The lower end of a cutting torch holds a bought nozzle and feeds it two gases. Zero is the barrel's lower end, up positive.

- Barrel: 32.5 mm bore, to be closed and joined gas-tight by heat. A 3 mm vent through its wall at 20, on the left, lets the hot air out and must stay open.
- Tubes: 6 mm outside, ending at 8. Cutting oxygen comes down the axis, preheat mixture 9 mm to the rear.
- Nozzle: its cone is 14 mm across at −23 and narrows to 8.5 mm over 11 mm, where it ends. The mixture enters it 4 to 8 mm above the cone's mouth; oxygen enters at the cone's top through a 4 mm bore.
- Nut: M22 × 1.5, 27 mm hexagon, reaching up to −13.
- A rack's M3 screw enters through the barrel at 7, on the left.

The nozzle is changed often, hot, and the barrel must not be twisted. Oxygen is at 4 bar. 600 a year.

Brass C360 brazes to the barrel and tubes and machines well. Cone, gallery and thread are turned in one chucking, because the nozzle seals metal to metal and needs one axis.

The body is 32.3 mm across, which leaves 0.1 mm all round for braze, and reaches 14 mm into the barrel. Two sockets 6 mm deep take the tubes.

A ring gallery, 16.5 mm across, is cut into the cone from 4 to 8 mm above its mouth. The mixture reaches every preheat hole from it, however the nozzle is turned. The land above seals it from the cutting oxygen, the land below from the air. The seat's cone runs 1 mm deeper than the nozzle's, so the nozzle bears on the lands and not on its end.

The 2.8 mm mixture passage runs 7.4 mm off the axis, 1 mm clear of the inner land. About 1.1 mm of wall remains where it passes the thread's relief groove.

Below the barrel, two flats 27 mm apart take a second spanner of the nut's size, so tightening doesn't twist the brazed joints.

The model, in CadQuery:

```python
"""Nozzle seat."""

import cadquery as cq

BRAZE = 0.1
POINT = 0.3  # length of a 118 degree drill point, in diameters
EDGE = 0.9

BARREL_D = 34.9
BARREL_WALL = 1.2
RACK_SCREW_Z = 7
SPIGOT = BARREL_D - 2 * BARREL_WALL - 2 * BRAZE  # brazed in the tube's bore as drawn
TUBE_D = 6
MIX_Y = 9
SOCKET = 6
SEAT_TOP, SEAT_END, CONE, NOZZLE_THREAD_D = 14, -23, (14, 8, 12), 22
GALLERY_D, GALLERY_Z = 16.5, (4, 8)  # from the cone's mouth: a ring between its two sealing lands
MIX_HOLE_D, MIX_HOLE_Y = 2.8, 7.4  # it opens into the gallery, 1 clear of the inner land
NUT_AF = 27
FLATS_Z = (-10, -1)
TUBE_Z = SEAT_TOP - SOCKET
RELIEF_D, RELIEF_Z = NOZZLE_THREAD_D - 2.1, FLATS_Z[0] - 3.15
TAP_D, TAP_PILOT, TAP_DEPTH, TAP_PITCH = 3, 2.5, 7, 0.5


def spin(points):
    """Revolves a closed half section (d, z) about Z."""
    return cq.Workplane("XZ").polyline([(d / 2, z) for d, z in points]).close().revolve(360, (0, 0), (0, 1))


def drill(d, y, top, depth):
    """A drill with its point, going down from top."""
    end = top - depth
    return spin([(0, top), (d, top), (d, end), (0, end - POINT * d)]).translate((0, y, 0))


def cone_d(z):
    return CONE[0] + (CONE[1] - CONE[0]) * z / CONE[2]


# Shaft with the thread's relief groove
seat = spin([
    (0, SEAT_END),
    (NOZZLE_THREAD_D - 2 * EDGE, SEAT_END),
    (NOZZLE_THREAD_D, SEAT_END + EDGE),
    (NOZZLE_THREAD_D, RELIEF_Z),
    (RELIEF_D, RELIEF_Z),
    (RELIEF_D, FLATS_Z[0]),
    (SPIGOT - 2 * EDGE, FLATS_Z[0]),
    (SPIGOT, FLATS_Z[0] + EDGE),
    (SPIGOT, SEAT_TOP - EDGE),
    (SPIGOT - 2 * EDGE, SEAT_TOP),
    (0, SEAT_TOP),
])

# Nozzle cone with its gallery
seat = seat.cut(spin([
    (0, SEAT_END),
    (CONE[0], SEAT_END),
    (cone_d(GALLERY_Z[0]), SEAT_END + GALLERY_Z[0]),
    (GALLERY_D, SEAT_END + GALLERY_Z[0]),
    (GALLERY_D, SEAT_END + GALLERY_Z[1]),
    (cone_d(GALLERY_Z[1]), SEAT_END + GALLERY_Z[1]),
    (CONE[1], SEAT_END + CONE[2]),
    (0, SEAT_END + CONE[2]),
]))

# Tube sockets and the passages below them
sockets = (
    cq.Workplane("XY", origin=(0, 0, TUBE_Z))
    .pushPoints([(0, 0), (0, MIX_Y)])
    .circle((TUBE_D + BRAZE) / 2)
    .extrude(SOCKET + 1)
)
seat = (
    seat.cut(sockets)
    .cut(drill(4, 0, SEAT_TOP, SEAT_TOP - SEAT_END - CONE[2] + 1))
    .cut(drill(MIX_HOLE_D, MIX_HOLE_Y, TUBE_Z + 1, TUBE_Z + 1 - SEAT_END - GALLERY_Z[1] + 1.5))
    .cut(drill(4, MIX_Y, TUBE_Z + 1, 4 + 1))
)

# Tapped hole for the rack screw
pilot_depth = TAP_DEPTH + 2 * TAP_PITCH
tap = (
    cq.Workplane("XY", origin=(-SPIGOT / 2, 0, RACK_SCREW_Z))
    .polyline([
        (-1, 0),
        (-1, TAP_D / 2),
        (TAP_DEPTH, TAP_D / 2),
        (TAP_DEPTH, TAP_PILOT / 2),
        (pilot_depth, TAP_PILOT / 2),
        (pilot_depth + POINT * TAP_PILOT, 0),
    ])
    .close()
    .revolve(360, (0, 0), (1, 0))
)
seat = seat.cut(tap)

# Spanner flats
flats = (
    cq.Workplane("XY", origin=(0, 0, FLATS_Z[0]))
    .pushPoints([(s * (NUT_AF + SPIGOT) / 2, 0) for s in (-1, 1)])
    .rect(SPIGOT, 2 * SPIGOT)
    .extrude(FLATS_Z[1] - FLATS_Z[0])
)
result = seat.cut(flats)
```
